Design the pad that protects the front end of a rover's side member when it noses into a tree. The member is a slotted aluminium profile, with about 300 mm² of metal in its section. Its end face is 30 mm square; take its centre as the datum. A post 30 mm wide continues flush with that face, from 15 mm to 95 mm to one side, with an 8.2 mm slot down its middle that accepts M6 hammer nuts. A second pad, mirrored, covers the far end of the post, so each may reach 55 mm along it from the datum. The rover can push with 320 N before its wheels slip. Mud and rain are normal; eight are needed a year.

The push should go straight into the metal behind, so the pad has a flat back over the member's end and 39 mm of the post. Even on the 300 mm² of metal in the member's end alone, 320 N is only 1.1 MPa, and a lightly filled PETG print carries that. It is printed on its side.

The block is 34 mm wide, 2 mm past the member on each side, and 69 mm long. It is 26 mm thick, falling to 22 mm at the post end, with the front edge at each end rounded to 4 mm.

One M6 screw holds it, 35 mm from the datum, where the slot is. The head's seat lies 18 mm below the sloping front, with 5 mm of plastic under it, so a tree never touches steel. A single screw would let the pad turn, so a tongue 7.6 mm wide and 11 mm long enters the slot beyond it. The pad guards against scrapes and slow pushes; it is too thin to absorb a crash at speed.

The part in build123d (millimetres):

```python
"""Bumper."""

from build123d import *

BAR = 30
HALF = BAR / 2
WALL = 5  # under the head of a slot nut screw
CLEAR = {2: 2.4, 2.5: 2.9, 3: 3.4, 4: 4.5, 5: 5.5, 6: 6.6, 8: 9}
BUMPER_H, BUMPER_W, BUMPER_T, BUMPER_SCREW = 69, 34, 26, 35
TONGUE_W = 8
TONGUE_H = 1.8
DOWN = (0, 0, -1)
ON_Z = (Align.CENTER, Align.CENTER, Align.MIN)


def block(x0, x1, y0, y1, z0, z1, corner=0, mode=Mode.ADD):
    """A box between two corners, its upright edges rounded."""
    with BuildSketch(Plane.XY.offset(z0)) as plan:
        with Locations(((x0 + x1) / 2, (y0 + y1) / 2)):
            if corner:
                RectangleRounded(abs(x1 - x0), abs(y1 - y0), corner)
            else:
                Rectangle(abs(x1 - x0), abs(y1 - y0))
    extrude(plan.sketch, z1 - z0, mode=mode)


def bosses(points, way, d, length, mode=Mode.ADD):
    with Locations(*[Plane(point, z_dir=way) for point in points]):
        Cylinder(d / 2, length, align=ON_Z, mode=mode)


def holes(points, way, d, depth):
    bosses(points, way, d, depth, Mode.SUBTRACT)


def counterbored(points, way, d, depth, head_d, head_depth):
    holes(points, way, d, depth)
    holes(points, way, head_d, head_depth)


def outline(plane, corners):
    """A polygon; a third number on a corner is its radius."""
    with BuildSketch(plane) as shape:
        with BuildLine():
            Polyline([corner[:2] for corner in corners], close=True)
        make_face()
        for x, y, *radius in corners:
            if radius:
                fillet(shape.vertices().sort_by_distance((x, y, 0))[0], radius[0])
    return shape.sketch


def prism(plane, corners, length, mode=Mode.ADD):
    extrude(outline(plane, corners), length, dir=plane.z_dir, mode=mode)


with BuildPart() as bumper:
    top, bottom = HALF, HALF - BUMPER_H
    prism(Plane.YZ.offset(-BUMPER_W / 2), [(top, 0), (top, BUMPER_T, 4), (bottom, BUMPER_T - 4, 4), (bottom, 0)], BUMPER_W)
    counterbored([(0, -BUMPER_SCREW, BUMPER_T)], DOWN, CLEAR[6], BUMPER_T, 12, BUMPER_T - WALL)
    block(-TONGUE_W / 2 + 0.2, TONGUE_W / 2 - 0.2, bottom, -BUMPER_SCREW - 8, -TONGUE_H, 0)  # keys into the post's slot

result = bumper.part
```
